The housing holds the motor of the hinge in a walking robot's trunk and ties it to the rear frame; two are needed a year, for dusty ground. Along the axis from the face that carries the circuit boards (60.4 mm across), it takes a 24 × 5 mm bearing at 6 to 11 with a 0.5 mm spring washer behind it, a stator of 50 mm at 15 to 29 whose 47 mm windings stand out 3.5 mm at each end, and a 60 mm gear ring from 36.5 on, whose carrier is bolted on at 41 by six M3 screws on a 66.5 mm circle, at 54, 90 and 126° to either side of the direction in which the frame's flat lies. A cover with a 61 mm bore slides over the board end up to 8.5, clamps the boards and is held by three M2.5 screws on a 42 mm circle; the frame's flat lies 38 mm from the axis, centred at 20, with four M3 screws (28 × 16 mm), two 3 mm dowels 28 mm apart and a cable entering between them. Peak torque is 44 N m.

Bearing, stator and gear ring must share one axis, so I turn all their seats in one piece of 7075-T6 and mill the outside afterwards. The bearing's seat is 0.03 mm large for retaining compound. The stator is bonded into a plain 50 mm bore, and the bore opens to 60 mm for the gear ring.

Outside, the body is 74 mm across, with a flat pad 34 mm wide for the frame. Round the stator I cut it down to a 55 mm neck, which saves weight and leaves a 2.5 mm wall; the pad's side stays solid, since the torque leaves there. The peak loads each carrier screw with 44 / 0.03325 / 6 = 220 N, and pulls two pad screws with about 790 N each.

The cable enters through an 11 × 13.5 mm port in the pad and turns toward the boards in a slot. Windows in the inner wall pass the motor's leads. An O-ring groove near the shoulder seals the cover.

The model, in CadQuery:

```python
"""Torso motor housing. z runs along the axis, away from the boards; the face that carries them lies at z = 22. The pad faces +x."""

import math
import cadquery as cq

PITCH = {2: 0.4, 2.5: 0.45, 3: 0.5, 4: 0.7, 5: 0.8}  # ISO metric coarse
LEAD_IN = 0.4
PAD_WIDTH, PAD_PITCH, PAD_SPAN = 34, 16, 28  # a side mount: four M3 screws and two dowels
PAD_SCREWS = [(v * PAD_SPAN / 2, u * PAD_PITCH / 2) for u in (-1, 1) for v in (-1, 1)]
PAD_DOWELS = [(v * PAD_SPAN / 2, 0) for v in (-1, 1)]
DOWEL_LENGTH = 8
DOWEL_SEAT = 2.99
RING_BOND = 0.03
CUTTER_R = 3.2  # inside corners of milled pockets
MODULE_D = 64
CAP_END = 31
CAP_BORE = 61
CAP_SCREW_R = 21
BOARD_T = 1.2
BOARD_GAP = 4
BOARD_LEDGE = 58
BOARD_Z = [10.4 + k * (BOARD_T + BOARD_GAP) for k in range(3)]
WINDOW_R = 19
WINDOW_D = 10
LEAD_SLOT = (14, 4)
HOUSING_RIM = BOARD_Z[2] + BOARD_T
WALL_BACK, WALL_FRONT = 26.5, 33
CAP_SEAL_Z, CAP_SEAL_ROOT, CAP_SEAL_WIDTH = 28.8, 59.4, 1.3
NECK_D, NECK_FROM, NECK_START_ANGLE, NECK_CUTTER = 55, 36, 68, 40
HOUSING_MOUNT = 42
PORT_R, PORT_SLOT, PORT_SLOT_END, PORT_FLOOR, PORT_FROM, PORT_TO, PORT_CORNER = 26.7, (11, 4), 37, 26, 32.5, 46, 2.2  # the loom's way in
STATOR_D = 50
STACK_FROM = 37
WINDING = 3.5
WINDING_ROOM = 48.4
ROTOR_BEARING_D = 24
ROTOR_BEARING_W = 5
LIP_D = 21
REAR_BEARING = WALL_FRONT - ROTOR_BEARING_W
WAVE_WASHER = 0.5


def polar(r, angle):
    return r * math.cos(math.radians(angle)), r * math.sin(math.radians(angle))


def circle_of(r, count, start=0):
    return [polar(r, start + 360 * k / count) for k in range(count)]


class JointSize:
    """One size of the joint module: its motor, strain-wave set and output bearings, and what follows from them."""

    def __init__(self, stack, spline_d, spline_width, carrier_screw_angles):
        self.spline_d = spline_d
        # across
        self.housing_d, self.gear_d = spline_d + 14, spline_d + 12
        self.housing_pad = self.housing_d / 2 + 1
        self.housing_blank = round(math.hypot(2 * self.housing_pad, PAD_WIDTH) + 0.4, 1)
        # along
        self.stack_to = STACK_FROM + stack
        self.spline_from, self.flange_end = self.stack_to + 7.5, self.stack_to + 8
        self.spline_to = self.spline_from + spline_width
        self.housing_end = self.spline_to - 2
        # round about
        self.carrier_screws = [polar(spline_d / 2 + 3.25, v * angle) for v in (1, -1) for angle in carrier_screw_angles]


TORSO = JointSize(stack=14, spline_d=60, spline_width=6.5, carrier_screw_angles=(54, 90, 126))


def half_section(steps):
    """The section of a turned piece from (diameter, z) corners; a third number chamfers that corner."""
    corners = []
    for before, (d, z, *size), after in zip(steps[-1:] + steps[:-1], steps, steps[1:] + steps[:1]):
        here = cq.Vector(d / 2, z)
        if size:
            corners += [here + (cq.Vector(n[0] / 2, n[1]) - here).normalized() * size[0] for n in (before, after)]
        else:
            corners.append(here)
    return [(p.x, p.y) for p in corners]


def turned(steps):
    return cq.Workplane("XZ").polyline(half_section(steps)).close().revolve(360, (0, 0, 0), (0, 1, 0))


def holes(body, plane, points, d, depth):
    return body.copyWorkplane(plane).pushPoints(points).hole(d, depth)


def tapped(body, plane, points, d, depth):
    """Blind threads, with the tap drill running on under them."""
    body = holes(body, plane, points, d, depth)
    return holes(body, plane, points, d - PITCH[d], depth + 1.6 * PITCH[d])


def side_mount(body, r, z, thread):
    """Four M3 threads and two dowel seats in a module's pad."""
    pad = cq.Workplane("YZ", origin=(r, 0, z))
    body = tapped(body, pad, PAD_SCREWS, 3, thread)
    return holes(body, pad, PAD_DOWELS, DOWEL_SEAT, DOWEL_LENGTH / 2)


CAP_SCREWS, WINDOWS = circle_of(CAP_SCREW_R, 3), circle_of(WINDOW_R, 3, 60)


def housing_section(s):
    return [
        (BOARD_LEDGE, HOUSING_RIM), (CAP_BORE - 0.06, HOUSING_RIM, LEAD_IN), (CAP_BORE - 0.06, CAP_END), (s.housing_blank, CAP_END), (s.housing_blank, s.flange_end), (s.gear_d, s.flange_end),
        (s.gear_d, s.housing_end, LEAD_IN), (s.spline_d, s.housing_end, LEAD_IN), (s.spline_d, s.stack_to + WINDING), (STATOR_D, s.stack_to + WINDING),
        (STATOR_D, STACK_FROM), (WINDING_ROOM, STACK_FROM), (WINDING_ROOM, WALL_FRONT),
        (ROTOR_BEARING_D + RING_BOND, WALL_FRONT, LEAD_IN), (ROTOR_BEARING_D + RING_BOND, REAR_BEARING - WAVE_WASHER), (LIP_D, REAR_BEARING - WAVE_WASHER), (LIP_D, WALL_BACK), (BOARD_LEDGE, WALL_BACK)]


def with_pad(d, pad, z0, z1):
    """A module's round outline with its side mount."""
    plane = cq.Workplane("XY", origin=(0, 0, z0))
    mount = plane.center(pad / 2, 0).rect(pad, PAD_WIDTH).extrude(z1 - z0)
    return (
        cq.Workplane("XY", origin=(0, 0, z0))
        .circle(d / 2)
        .extrude(z1 - z0)
        .union(mount)
        .edges("|Z and (not >X)")
        .fillet(CUTTER_R)
    )


def plug_slot(x, size, z0, z1):
    return cq.Workplane("XY", origin=(x, 0, z0)).slot2D(*size, 90).extrude(z1 - z0)


def neck(s):
    inner, outer = NECK_D / 2, NECK_D / 2 + NECK_CUTTER
    x, y = polar((inner + outer) / 2, NECK_START_ANGLE)
    dx, dy = polar(NECK_CUTTER / 2, NECK_START_ANGLE - 90)
    return (
        cq.Workplane("XY", origin=(0, 0, NECK_FROM))
        .moveTo(*polar(outer, NECK_START_ANGLE))
        .threePointArc((-outer, 0), polar(outer, -NECK_START_ANGLE))
        .threePointArc((x + dx, -y - dy), polar(inner, -NECK_START_ANGLE))
        .threePointArc((-inner, 0), polar(inner, NECK_START_ANGLE))
        .threePointArc((x + dx, y + dy), polar(outer, NECK_START_ANGLE))
        .close()
        .extrude(s.stack_to - NECK_FROM)
    )


s = TORSO

cap_seal = (
    cq.Workplane("XY", origin=(0, 0, CAP_SEAL_Z - CAP_SEAL_WIDTH / 2))
    .circle(MODULE_D / 2)
    .circle(CAP_SEAL_ROOT / 2)
    .extrude(CAP_SEAL_WIDTH)
)
port = (
    cq.Workplane("YZ", origin=(PORT_FLOOR, 0, (PORT_FROM + PORT_TO) / 2))
    .rect(PORT_SLOT[0], PORT_TO - PORT_FROM)
    .extrude(s.housing_pad - PORT_FLOOR)
    .edges("|X")
    .fillet(PORT_CORNER)
)

housing = (
    turned(housing_section(s))
    .cut(cap_seal)
    .intersect(with_pad(s.housing_d, s.housing_pad, HOUSING_RIM, s.housing_end))
    .cut(neck(s))
)

wall = cq.Workplane("XY", origin=(0, 0, WALL_FRONT))
housing = holes(housing, wall, WINDOWS[::2], WINDOW_D, WALL_FRONT - WALL_BACK)
housing = housing.cut(plug_slot(-WINDOW_R, (LEAD_SLOT[0], WINDOW_D), WALL_BACK, WALL_FRONT))
housing = holes(housing, wall, CAP_SCREWS, 2.5, WALL_FRONT - WALL_BACK)
housing = housing.cut(plug_slot(PORT_R, PORT_SLOT, WALL_BACK, PORT_SLOT_END)).cut(port)
housing = tapped(housing, cq.Workplane("XY", origin=(0, 0, s.housing_end)), s.carrier_screws, 3, 5.5)
housing = side_mount(housing, s.housing_pad, HOUSING_MOUNT, 7.3)

result = housing
```
